Cover under the arm of an X-ray receptor, seen by patients. Datum: arm's underside z = 0, arm's middle x = 0, y from the X-ray axis.

- Arm's underside: flat steel, x = ±160, y = 430 to 1050, with M4 threads at x = ±152, y = 500, 740 and 980.
- To be covered: a gearmotor down to z = −93 at y = 958 to 1021, reaching x = 110; a lug down to −61 that travels from y = 554 to 926; a bearing on a bracket down to −66 at y = 509 to 528, with its lock nut and screw end down to −46 from y = 489.
- Behind it: a steel plate across the arm's root, from y = 1050, which hangs down to z = −168.
- No sharp edges. The arm swings past people.
- No load but its own weight and a knock. It is wiped with disinfectant.
- It comes off from below for service.
- 30 a year.

At 30 a year an injection mould would never pay, and a folded sheet box would have hard corners. So I form it in a vacuum from ABS, with a wall of 3 mm on average, and paint it. The sheet stretches from 0.17 to about 0.33 m², nearly twice its area, so it must be 6 mm thick at the start. The program draws 3 mm throughout, but the flange hardly stretches and stays near 6 mm. The M4 × 10 screws then still reach 4 mm into the arm, which is enough for a cover.

The shape follows what it hides. The floor is deepest at the rear, near 150 mm, where the motor sits. It rises to about 88 mm at y = 520 and then steeply to the nose, which keeps the arm's tip slim. The side walls start at x = ±142 and lean in by 3°, so the part leaves its mould. The body's outer edges are rounded to 22 mm, which suits both the forming and the people nearby.

Round the top runs a flat flange, 18 mm wide at the sides, that lies against the arm. Six 4.5 mm holes in it take the screws from below.

A flange that is only trimmed square would miss the need for no sharp edges, at its lower rim and at its front corners at x = ±160, y = 430. So the rim is rounded to 2 mm and these corners to 5 mm. The arm's steel corners above them are square, and stand out by 2 mm over the rounded flange. I ask the arm's designer to round them to 5 mm too; until then the arm still has two sharp corners there.

The flange bends into the body with a radius of 3 mm on the outside. At a sharp corner the sheet would thin, and a knock could crack it; the screw heads leave 6 mm for the bend.

CAD program (FreeCAD, mm):

```python
"""Arm tray."""

import math
import FreeCAD as App
import Part
from FreeCAD import Vector

SHELL = 3
REC_HALF = 160
REC_ROOT = 1050
REC_TIP = 430
TRAY_HALF, TRAY_LINE = 142, [(1040, -155), (520, -88), (444, -25)]
RIM_R, TIP_R, BEND_R = 2, 5, 3  # radii of the flange's lower rim, of its front corners, and of its bend into the body
CLEARANCE = 4.5  # for M4
X, Y, Z = Vector(1, 0, 0), Vector(0, 1, 0), Vector(0, 0, 1)
SIDES = (1, -1)


def formed(faces, radius, wall):
    """The body of a formed cover, wall inside its skin: the room behind (point, normal) faces, with all edges rounded."""
    core = Part.makeBox(6000, 6000, 6000, Vector(-3000, -3000, -3000))
    for point, normal in faces:
        normal = Vector(normal).normalize()
        beyond = Part.makeBox(20000, 20000, 10000, Vector(-10000, -10000, 0))
        beyond.Placement = App.Placement(point - normal * radius, App.Rotation(Z, normal))
        core = core.cut(beyond)
    return Part.makeSolid(core.Solids[0].makeOffsetShape(radius - wall, 1e-4))


def leaning(way, pull, draft=3):
    return way + pull * math.tan(math.radians(draft))


def facing(a, b, c):
    return a, (b - a).cross(c - a)


TRAY_SCREWS = [Vector(side * (REC_HALF - 8), y, -SHELL) for side in SIDES for y in (500, 740, 980)]


def tray_body(wall):
    rear, knee, nose = TRAY_LINE
    faces = [
        (Vector(0, 0, 60), Z),
        (Vector(0, rear[0], 0), leaning(Y, -Z)),
        (Vector(0, nose[0] - 2, 0), leaning(-Y, -Z)),
        facing(Vector(0, *rear), Vector(1, *rear), Vector(0, *knee)),
        facing(Vector(0, *knee), Vector(1, *knee), Vector(0, *nose)),
    ]
    faces += [(Vector(side * TRAY_HALF, 0, 0), leaning(X * side, -Z)) for side in SIDES]
    return formed(faces, 22, wall)


def flats(shape):
    """The flange's underside, then its top."""
    level = [f for f in shape.Faces if isinstance(f.Surface, Part.Plane) and abs(f.Surface.Axis.z) > 0.99999]
    return sorted(level, key=lambda f: f.CenterOfMass.z)


def rim(face):
    return max(face.Wires, key=lambda wire: wire.Length).Edges


def mouth(face):
    """Where the body begins."""
    return sorted(face.Wires, key=lambda wire: wire.Length)[-2].Edges


# the arm's root plate covers the rear corners
flange = Part.makeBox(2 * REC_HALF, REC_ROOT - 1 - REC_TIP, SHELL, Vector(-REC_HALF, REC_TIP, -SHELL))
front_corners = [e for e in flange.Edges if e.BoundBox.ZLength > SHELL / 2 and e.CenterOfMass.y < REC_TIP + 1]
flange = flange.makeFillet(TIP_R, front_corners)

tray = tray_body(0).fuse(flange).cut(tray_body(SHELL))
tray = tray.cut(Part.makeBox(1000, 2000, 500, Vector(-500, -200, 0))).removeSplitter()
for place in TRAY_SCREWS:
    tray = tray.cut(Part.makeCylinder(CLEARANCE / 2, 10, place))

tray = tray.makeFillet(RIM_R, rim(flats(tray)[0]))
tray = tray.makeFillet(BEND_R, mouth(flats(tray)[0]))
tray = tray.makeFillet(BEND_R + SHELL, mouth(flats(tray)[-1]))

result = tray
Part.show(result)
```
